- This piece turns a toy excavator's column: a syringe pushes its crank pin, and the column stands on it.
- Datum: swing axis; x is the way the arm points.
- Centre: an M3 stud, on which it turns.
- Underneath: a sliding ring, 48 mm in diameter and 4 mm thick.
- Column: two sides, each with a tab 16 mm long and 2.5 mm thick, at y = ±11.25. The tabs pass through into the ring.
- Column feet: M3 screws at (0, ±16.5), with nuts below.
- Crank pin: an M3 screw clamped by nuts, 32 mm from the axis and 77° round from x. It takes 15 N, or 0.48 N m.
- The base below ends 34 mm in front of the axis. The crank pin doesn't swing across that edge.
- 5,000 a year, assembled without glue.

A round plate large enough to hold the crank pin would need a radius of about 37 mm and would stick out past the base. I keep the disc at 57 mm, which covers the sliding ring by 4.5 mm all round, and add one ear for the pin. The ear is 10 mm wide with a round end, so 3.4 mm of wood surrounds the hole.

It is laser-cut from 2.5 mm plywood, which needs no tooling for an outline like this. The two column slots measure 15.9 × 2.4 mm and grip the tabs without glue. The centre, foot and crank holes are all 3.25 mm: the centre turns on its stud, and the other screws are clamped by nuts, so none needs a thread in the wood.

The part in OpenSCAD (millimetres):

```openscad
// Turntable.

$fn = 180;

T = 2.5;  // basswood plywood for model kits; each batch is measured, and slots and widths follow it
GRIP = 0.1;  // a slot is so much smaller than the tab that is pressed into it; the kerf is set on a trial joint
RUN_D = 3.25;
OUTER_W = 30;  // boom bars and bucket brackets
COLUMN_W = OUTER_W - 2 * T;  // the boom bars rub on the column sides
TABLE_D = 57;
CRANK_R = 32;
CRANK_EAR_R = 5;
CRANK_ANGLE = 77;  // set back from nearly square, so that the swing stops 16 degrees short of dead centre
COLUMN_TAB = 16;
COLUMN_Y = (COLUMN_W - T) / 2;
FOOT_SCREW_Y = 16.5;

// The slot that grips a tab or flange of that size.
module slot(length, width = T) {
    square([length - GRIP, width - GRIP], center = true);
}

module hole(diameter, places) {
    for (p = places)
        translate(p) circle(d = diameter);
}

module table() {
    linear_extrude(height = T, center = true)
        difference() {
            union() {
                circle(d = TABLE_D);
                rotate(CRANK_ANGLE)  // the crank's ear lies under the rod end
                    hull() {
                        circle(r = CRANK_EAR_R);
                        translate([CRANK_R, 0]) circle(r = CRANK_EAR_R);
                    }
            }
            rotate(CRANK_ANGLE) hole(RUN_D, [[CRANK_R, 0]]);
            for (y = [-COLUMN_Y, COLUMN_Y])
                translate([0, y]) slot(COLUMN_TAB);
            hole(RUN_D, [[0, 0], [0, FOOT_SCREW_Y], [0, -FOOT_SCREW_Y]]);
        }
}

table();
```
